The plastic shell of a small vehicle is held at its lower edge at four places. At each one we need something to screw it to.

Take the base plate's top and the vehicle's centre line as datum. The plate ends at y 246. It has two M5 threads at y 230, 20 mm apart along the vehicle. The shell's inner face stands at y 249.9 at plate level and leans inward by 2.5° going up. The skin is ABS, 4 mm thick. Its hole lies midway between the threads, 17 mm up, and takes an M4 × 8 screw square to the skin, tightened to only 0.3 N m.

Load is small: a share of a shell of about 2 kg, plus roughly 375 N of screw pull. The shell comes off for repairs, so the thread must last. Mop water splashes here. 1,200 a year.

An M4 × 8 screw has 4 mm left after passing the skin. A 4 mm steel sheet uses all of it and gives a full diameter of thread, without a nut that could drop inside during a repair. So the bracket is a simple angle of 4 mm S235, 38 mm wide, cut by laser, bent once and powder coated. Thinner sheet would carry the load but would lose thread.

The upright leans in by the same 2.5° as the shell and lies flat on it. If it stood square, the screw would bend the plastic and could crack it in time. It rises 28 mm, enough to surround the hole at 17 mm. That hole is tapped square to the leaning face.

The foot lies on the base plate with two 5.5 mm holes, so the M5 screws leave some play to set the bracket against the skin.

CAD program (CadQuery, mm):

```python
"""Hem bracket. It stands on z = 0, the base plate's top; HEM_Z, HEM_SCREW_Z, BASE_Z, DECK and the heights given to side_y and side_plane count from the floor, 28 lower."""

from math import cos, radians, sin, tan
import cadquery as cq

CLEAR = {3: 3.4, 4: 4.5, 5: 5.5, 6: 6.6, 8: 9}  # ISO 273, medium
SHEET = 4
BEND_R = 4
HALF_W = 254
HEM_Z = 25
WALL = 4
SIDE_DRAFT = 2.5
HEM_SCREW_Z = 45
BASE_Z = 20
BASE_T = 8
DECK = BASE_Z + BASE_T
HEM_BRACKET_W, HEM_FOOT_Y, HEM_FOOT_SCREWS = 38, 221, [(-10, 230), (10, 230)]


def side_y(z, inset=0):
    """Half the skin's width at a height."""
    return HALF_W - inset - (z - HEM_Z) * tan(radians(SIDE_DRAFT))


def side_plane(side, x, z):
    """The skin's leaning side at a place, facing out."""
    return cq.Plane(
        origin=(x, side * side_y(z), z),
        xDir=(-side, 0, 0),
        normal=(0, side * cos(radians(SIDE_DRAFT)), sin(radians(SIDE_DRAFT))),
    )


# The bend and the top end of the sheet's middle surface
bend_y = side_y(DECK + SHEET / 2, WALL + SHEET / 2)
top_y, top_z = side_y(HEM_SCREW_Z + 11, WALL + SHEET / 2), HEM_SCREW_Z + 11 - DECK

# Half the sheet's thickness, square to the leaning leg and along the foot at the bend
lean = radians(SIDE_DRAFT)
dy, dz = SHEET / 2 * cos(lean), SHEET / 2 * sin(lean)
miter = dy / (1 - sin(lean))

bracket = (
    cq.Workplane("YZ", origin=(-HEM_BRACKET_W / 2, 0, 0))
    .polyline([
        (HEM_FOOT_Y, 0),
        (bend_y + miter, 0),
        (top_y + dy, top_z + dz),
        (top_y - dy, top_z - dz),
        (bend_y - miter, SHEET),
        (HEM_FOOT_Y, SHEET),
    ])
    .close()
    .extrude(HEM_BRACKET_W)
    .edges(cq.selectors.NearestToPointSelector((0, bend_y - miter, SHEET)))
    .fillet(BEND_R)
    .edges(cq.selectors.NearestToPointSelector((0, bend_y + miter, 0)))
    .fillet(BEND_R + SHEET)
)

# Foot screws
bracket = (
    bracket.copyWorkplane(cq.Workplane("XY", origin=(0, 0, SHEET)))
    .pushPoints(HEM_FOOT_SCREWS)
    .hole(CLEAR[5], SHEET)
)

# Hem screw, square to the skin
hem_screw = (
    cq.Workplane(side_plane(1, 0, HEM_SCREW_Z))
    .circle(4 / 2)
    .extrude(-(WALL + SHEET + 1))
    .translate((0, 0, -DECK))
)

result = bracket.cut(hem_screw)
```
